- Wedges two ferrite magnets apart inside a motor tube, so that they stay against the wall if the glue fails in a dropped parcel.
- Tube bore 56 mm. The magnets are 50 mm long and 6 mm thick; each leaves off 20° either side of the gap's middle, with radial end faces.
- One clip goes in each of the two opposite gaps.
- A 4 mm steel bolt runs lengthwise through each gap, its centre 24.5 mm from the motor's axis.
- The armature turns inside, 43 mm across. Nothing may touch it.
- Each magnet weighs 88 g. Allow for a shock of 60 g, which is 52 N.
- Pushed in from one end by hand tool, after gluing.
- 100,000 a year.

Only 1.5 mm lies between the bolt and the tube, and the clip's back has to pass there. That calls for thin, hard strip: spring steel 0.5 mm thick, blanked and formed on a multi-slide, then blackened.

A straight back would come close to the bolt in its middle. So the back has a ridge, each half falling away by 7°, which leaves about 0.8 mm to the bolt and 0.2 mm to the tube.

Two legs turn inwards round a 2 mm inside radius and lie on the magnets' end faces. They are made over 4° wider than they sit. I estimate 90 to 100 N a leg, to be measured; two clips then press each magnet outwards with about 2 × 90 × sin 70° = 170 N, against the 52 N of shock.

The legs end about 1.3 mm from the armature. The clip is 24 mm long, about half the magnet.

CAD program (build123d, mm):

```python
"""Magnet clip. A sprung channel on +x whose legs push the magnets apart; its ridged back passes between through screw and tube."""

from math import cos, radians, tan
from build123d import *

MAGNET_ARC = 140
SPRING_STRIP, SPRING_BEND_R, SPRING_BACK, SPRING_LEG, SPRING_WIDTH = 0.5, 2, 27.6, 2.4, 24
SPRING_SLOPE = 7  # each half of the back falls so much from a ridge over the through screw
GAP_HALF_ANGLE = 90 - MAGNET_ARC / 2
SPRING_BITE = 0.15  # the clip is drawn as it sits, but with each leg so far into its magnet; make each leg 4 degrees wider than drawn, or it presses too weakly
SPRING_OUTER_R, SPRING_LEG_BEND = SPRING_BEND_R + SPRING_STRIP, 90 + GAP_HALF_ANGLE - SPRING_SLOPE
SPRING_SETBACK = SPRING_OUTER_R * tan(radians(SPRING_LEG_BEND / 2))
SPRING_RIDGE_R = (SPRING_BACK - SPRING_OUTER_R) / cos(radians(SPRING_SLOPE)) + SPRING_OUTER_R
SPRING_FLAT = SPRING_BITE + (SPRING_BACK - SPRING_OUTER_R) * tan(radians(SPRING_SLOPE)) + SPRING_BACK * tan(radians(GAP_HALF_ANGLE - SPRING_SLOPE)) - SPRING_SETBACK


def strip_section(path, thick):
    """The section of a bent strip, one face of which follows the path."""
    return Face(Wire(path.edges()).offset_2d(thick, side=Side.LEFT, closed=True))


with BuildLine() as path:
    ridge = CenterArc((SPRING_RIDGE_R - SPRING_OUTER_R, 0), SPRING_OUTER_R, -SPRING_SLOPE, 2 * SPRING_SLOPE)
    for side, end in ((1, 1), (-1, 0)):
        back = Line(ridge @ end, ridge @ end + (ridge % end) * side * SPRING_FLAT)
        bend = JernArc(back @ 1, back % 1, SPRING_OUTER_R, side * SPRING_LEG_BEND)
        Line(bend @ 1, bend @ 1 + (bend % 1) * SPRING_LEG)
with BuildPart() as clip:
    extrude(strip_section(path.line, SPRING_STRIP), amount=SPRING_WIDTH / 2, both=True)

result = clip.part
```
